This is the shell of the large front door of an indoor vending kiosk, 300 a year; equipped it weighs about 28 kg. Measure from the cabinet's hinge-side flank and the plinth's top. The neighbouring door starts at 892.5 mm, the cornice at height 1,413. The hinge pin is 3 from the flank, and its leaf covers 6 to 33 on the door's back. A screen, 476 x 268 visible and 58 deep, centres at 376 / 1,211. A window frame 514 square centres at 443 / 623, with twelve screws 245 from its centre lines, at 0 and ±195 along each side. Speakers sit at 236 and 634, height 997. The handle, 33 x 130, sits at 858 / 704: M4 screws 57 below and 20 above, a 22 mm spindle boss 44 above. Its 3 mm cam swings out sideways, 30 behind the front.

The screen decides the depth: 58 behind a 1.5 mm skin, with about 9 to spare, makes the door 69 deep. Skin, flanks and rear returns are one folded sheet of DC01, so the front has no seam and the flanks stiffen it.

The door is 887.5 wide and 1,407 high, leaving 5 to its neighbour and 3 at top and bottom. The hinge-side return is 40 wide and takes the whole leaf. The lock-side return is 54.5 wide, with a 30 x 130 opening behind the handle for its screws and cam.

The hinge-side front corner is rolled to R45; the others are sharp folds. All openings are cut by laser in the flat: the screen's, a 454 square for the window, 30 inside the frame's outer edge, and fields of 3 mm sound holes. A slot of 5 x 66 in the lock flank lets the cam swing out.

CAD program (build123d, mm):

```python
"""Main door. x runs from the cabinet's middle, 595 from its hinge-side flank, and z from the floor, 200 below the plinth's top; the front is at y = -450."""

from build123d import *

UP = (0, 0, 1)
BOTH = (-1, 1)
CUT = Mode.SUBTRACT
CLEAR = {3: 3.4, 4: 4.5, 5: 5.5, 6: 6.6, 8: 9, 10: 11}  # clearance holes, by screw
T = 1.5
HALF = 595
FRONT = -450
FRONT_R = 45
SEAM, SEAM_GAP, DOOR_BACK, DOOR_LOW, DOOR_TOP = 295, 5, -381, 203, 1610
HINGE_LIP = 555
LOCK_LIP = 238
SCREEN_X, SCREEN_Z, SCREEN = -219, 1411, (476, 268)
SPEAKERS = (-359, 39)
SPEAKER_Z = 1197
WINDOW_X = -152
WINDOW_Z = 823
WINDOW = 454
WINDOW_SCREWS = [p for s in BOTH for k in (-195, 0, 195) for p in ((k, s * 245), (s * 245, k))]
HANDLE_X, HANDLE_Z, SPINDLE_UP, HANDLE_SCREWS, CAM_Y = 263, 904, 44, (-57, 20), -420


def level(z):
    return Plane.XY.offset(z)


def facing(y):
    """The upright plane at y that faces the customer."""
    return Plane.XZ.offset(-y)


def side(x):
    return Plane.YZ.offset(x)


def rounded(w, h, r, x=0, y=0):
    with BuildSketch() as outline:
        with Locations((x, y)):
            RectangleRounded(w, h, r)
    return outline.sketch


def section(points, t=T, rolled=None):
    """Sheet of thickness t, to the left of a line through points; rolled gives a corner's outside radius by its number."""
    line = [Vector(p) for p in points]
    ways = [(b - a).normalized() for a, b in zip(line, line[1:])]
    lefts = [Vector(-w.Y, w.X) for w in (ways[0], *ways, ways[-1])]
    other = [p + (a + b) * (t / (1 + a.dot(b))) for p, a, b in zip(line, lefts, lefts[1:])]
    with BuildSketch() as sheet:
        with BuildLine():
            Polyline(*line, *other[::-1], close=True)
        make_face()
        for k in range(1, len(line) - 1):
            outside = (rolled or {}).get(k, 2 * t)
            outer, inner = (line[k], other[k]) if ways[k - 1].cross(ways[k]).Z > 0 else (other[k], line[k])
            fillet(sheet.vertices().sort_by_distance(inner)[0], outside - t)
            fillet(sheet.vertices().sort_by_distance(outer)[0], outside)
    return sheet.sketch


def cam_slot():
    return rounded(5, 66, 2, CAM_Y + 1.5, HANDLE_Z + SPINDLE_UP - 21)


def speaker_holes():
    return [(x, z) for row in range(-3, 4) for k in range(-7, 8) if ((x := 6 * k + 3 * (row % 2)) / 46) ** 2 + ((z := 5.2 * row) / 18) ** 2 <= 1]


edge = SEAM - SEAM_GAP / 2
plan = [(-HINGE_LIP, DOOR_BACK), (-HALF, DOOR_BACK), (-HALF, FRONT), (edge, FRONT), (edge, DOOR_BACK), (LOCK_LIP, DOOR_BACK)]
with BuildPart() as door:
    extrude(level(DOOR_LOW) * section(plan, rolled={2: FRONT_R}), DOOR_TOP - DOOR_LOW, dir=UP)
    with BuildSketch(facing(FRONT)):
        add(rounded(*SCREEN, 1, SCREEN_X, SCREEN_Z))
        add(rounded(WINDOW, WINDOW, 22, WINDOW_X, WINDOW_Z))
        with Locations([(WINDOW_X + x, WINDOW_Z + z) for x, z in WINDOW_SCREWS] + [(HANDLE_X, HANDLE_Z + z) for z in HANDLE_SCREWS]):
            Circle(CLEAR[4] / 2)
        with Locations([(centre + x, SPEAKER_Z + z) for centre in SPEAKERS for x, z in speaker_holes()]):
            Circle(1.5)
        with Locations((HANDLE_X, HANDLE_Z + SPINDLE_UP)):
            Circle(11.2)
    extrude(amount=-T, mode=CUT)
    extrude(facing(DOOR_BACK) * rounded(30, 130, 3, HANDLE_X, HANDLE_Z), T, mode=CUT)
    extrude(side(edge) * cam_slot(), -T, mode=CUT)

result = door.part
```
